A sheet metal cuff holds the patient's calf against a powered leg, and it needs a soft lining.

The cuff is a half round of 70 mm inside radius and 70 mm height. At both ends it runs on in flat flanges 37 mm long. Measured forward from where a flange begins, screw heads stand inside one flange at 10 mm, 10 and 32 mm below the top edge; on the other leg it is the opposite flange. They are 9.5 mm across and 2.75 mm high. Two rivet heads, 7 mm across and 2.4 mm high, stand in each flange at 11 and 27 mm, 15 mm above the half round's lower edge. The flange without screws has two 11 mm holes opposite them, through which a key reaches the screws once the lining is in. It also runs on 100 mm further down, where a pad of its own lines it. No metal may touch the skin. Calves measure up to 420 mm round, and the leg presses on the cuff with up to 300 N. The lining is glued in. Twenty a year, for left and right legs.

With 3 mm of foam the inside radius becomes 67 mm, and a full circle of that size measures 421 mm, just enough for the largest calf. The same 3 mm stands a little above the screw heads, so thinner foam would let them touch the leg. The margin is only 0.25 mm and has to be tested under load. The foam alone doesn't keep metal off the skin: its holes lie open over the heads, 0.25 mm deep at the screws and 0.6 mm at the rivets, and a soft calf sinks further than that into a hole of 8 or 11 mm while the foam gives way too. Each flange therefore gets a self-adhesive fabric patch, 37 × 70 mm and 0.5 mm thick, with its front corners rounded like the pad's, over the pad and all its holes. It goes on after the screws are tight and is peeled off to reach them, after which a new one goes on; the calf makes up for the lost 1 mm of width towards the open front.

The load is gentle: 300 N over 134 × 70 mm is about 0.03 MPa.

The pad is cut flat from sheet and formed warm to the cuff's U, so it lies in place without springing open while the glue sets. It covers the half round, and both flanges over the half round's 70 mm of height.

Around the heads it has holes, 11 mm for the screws and 8 mm for the rivets. They are the same in both flanges, so one pad fits either leg. The front corners are rounded to 5 mm.

The part in CadQuery (millimetres):

```python
"""Cuff pad. The origin is at the height of the knee's axis: the cuff's top edge is z = -56, and the flanges begin at y = 10 and run forward, towards -y."""

import cadquery as cq

SIDES = (-1, 1)  # the patient's right, then left; the patient faces -y
HEAD_Z = (56, 96)
HEAD_CUFF_SCREWS = (-66, -88)
LEG_SHEET = 4
CUFF_R = 70
CUFF_Y = (-27, 10)
CUFF_HEIGHT = 70
CUFF_PAD = 3

CUFF_CENTRE = (LEG_SHEET + CUFF_R, CUFF_Y[1])
CUFF_TOP = -HEAD_Z[0]
CUFF_BOTTOM = CUFF_TOP - CUFF_HEIGHT
CUFF_ACCESS_D, CUFF_RIVET, CUFF_RIVET_PITCH = 11, (-9, CUFF_BOTTOM + 15), 16
CUFF_RIVETS = [side * CUFF_RIVET_PITCH / 2 for side in SIDES]


def half_ring(inner, outer):
    return (
        cq.Workplane("XY", origin=(*CUFF_CENTRE, CUFF_BOTTOM))
        .moveTo(outer, 0)
        .threePointArc((0, outer), (-outer, 0))
        .lineTo(-inner, 0)
        .threePointArc((0, inner), (inner, 0))
        .close()
        .extrude(CUFF_HEIGHT)
    )


PAD_RIVET_HOLE = 8


def pad_flange(x):
    """It lies round the heads of the screws and the rivets, and stands above them. A fabric patch, a piece of its own, covers the holes once the screws are tight."""
    front, back = CUFF_Y
    return (
        cq.Workplane("YZ", origin=(x, 0, 0))
        .moveTo((front + back) / 2, (CUFF_TOP + CUFF_BOTTOM) / 2)
        .rect(back - front, CUFF_HEIGHT)
        .pushPoints([(0, z) for z in HEAD_CUFF_SCREWS])
        .circle(CUFF_ACCESS_D / 2)
        .pushPoints([(CUFF_RIVET[0] + y, CUFF_RIVET[1]) for y in CUFF_RIVETS])
        .circle(PAD_RIVET_HOLE / 2)
        .extrude(CUFF_PAD / 2, both=True)
        .edges("|X and <Y")
        .fillet(5)
    )


pad = half_ring(CUFF_R - CUFF_PAD, CUFF_R)
for side in SIDES:
    pad = pad.union(pad_flange(CUFF_CENTRE[0] + side * (CUFF_R - CUFF_PAD / 2)))

result = pad
```
